The camera lift of a submersible crawler is driven by a screw in a grease-filled gear case. This part brings the screw's rotation out through the lid, so that a hand crank can lower the lift without power.

Heights are from the outer face of the gear on the screw.

- Screw end: M6 thread, standing 10 mm above the gear. The gear has a 7 mm bore and must be held down on the screw.
- Lid bush: 12.05 mm bore, from 1.8 to 8.8 mm. Water at 0.5 MPa must not pass it.
- Crank: its underside is at 51 mm and has a slot 8.1 mm wide and 5 mm deep. An M4 screw comes through it on the axis and reaches 7.5 mm below the slot's floor.
- Torque by hand: 0.5 N m. Under power the screw turns at about 170 rpm.
- Pull: the lift's load draws the screw down, away from the lid, with up to 1.4 kN (60 N m at the lift, over its shortest lever of 44 mm). The stem holds the screw against it, through the gear and the bearing under the gear.
- 40 a year.

A 12 mm stem, 56 mm long, runs in the bush with 0.05 mm of play. It is turned from aluminium 6061-T6 and anodised. Half a newton metre asks little; the pull of 1.4 kN is the greater load. Over 10 mm of M6 thread it shears about 140 mm² of aluminium, at 10 MPa, and the 47 mm² of wall at the O-ring's groove bear at most 30 MPa. The metal yields at about 240 MPa.

The lower end has an M6 thread 12 mm deep, so the stem's face comes down on the gear before the screw bottoms. The thread is bonded, because the crank also turns it in the loosening direction.

The seal is an O-ring of 1.5 mm cord in a groove centred 5.5 mm up, inside the bush. The groove's root is 9.8 mm, which squeezes the cord to 1.125 mm, or by 25%. It leaves 1.9 mm of wall over the M6 thread. The surface runs at only 0.1 m/s, but drag and wear of the ring need a test.

Two flats 8 mm apart on the last 5 mm fit the crank's slot and take the torque. An M4 thread, 9 mm deep, holds the crank on.

The model, in FreeCAD:

```python
"""Crank stem. Screwed and bonded on the lead screw's end, it clamps the gear there. Its O-ring seals the gear case. The gear's outer face is at z = 121."""

import FreeCAD as App
import Part
from FreeCAD import Vector

Z = Vector(0, 0, 1)
SIDES = (1, -1)
PITCH = {2: 0.4, 2.5: 0.45, 3: 0.5, 4: 0.7, 5: 0.8, 6: 1, 8: 1.25, 10: 1, 20: 1.5}  # M10 and M20 are fine threads
TAP_DRILL = {2: 1.6, 2.5: 2.05, 3: 2.5, 4: 3.3, 5: 4.2, 6: 5, 8: 6.8, 10: 9, 20: 18.5}
GROOVE_W = 2.1
GROOVE_H = 1.15
LEAD = 0.5  # lead-in chamfer
THRUST_S = (103, 113)
RETAINER_T = 2
CRANK_S = (172, 184)
STEM_SEAL_S = 126.5


def turn(points):
    """Revolves a profile of (radius, length) about z."""
    corners = [Vector(r, 0, z) for r, z in points]
    face = Part.Face(Part.makePolygon(corners + corners[:1]))
    return face.revolve(Vector(0, 0, 0), Z, 360)


def tap(point, way, m, depth):
    """A blind tapped hole in a face that looks along way, drilled two pitches deeper than its thread."""
    thread = Part.makeCylinder(m / 2, depth, point, way * -1)
    drill = Part.makeCylinder(TAP_DRILL[m] / 2, depth + 2 * PITCH[m], point, way * -1)
    return thread.fuse(drill)


def o_ring_groove(r, z):
    """The points of a radial groove in an outer diameter, toward +z."""
    return [(r, z - GROOVE_W / 2), (r - GROOVE_H + 0.05, z - GROOVE_W / 2), (r - GROOVE_H + 0.05, z + GROOVE_W / 2), (r, z + GROOVE_W / 2)]


LIFT_GEAR_S = (THRUST_S[1] + RETAINER_T + 0.5, 121)

low, top = LIFT_GEAR_S[1], CRANK_S[0] + 5
p = turn([(0, low), (6 - 0.3, low), (6, low + 0.3), *o_ring_groove(6, STEM_SEAL_S), (6, top - LEAD), (6 - LEAD, top), (0, top)])
p = p.cut(tap(Vector(0, 0, low), Z * -1, 6, 12))
p = p.cut(tap(Vector(0, 0, top), Z, 4, 9))
for s in SIDES:
    p = p.cut(Part.makeBox(14, 3, top - CRANK_S[0], Vector(-7, min(s * 4, s * 7), CRANK_S[0])))

result = p.removeSplitter()
Part.show(result)
```
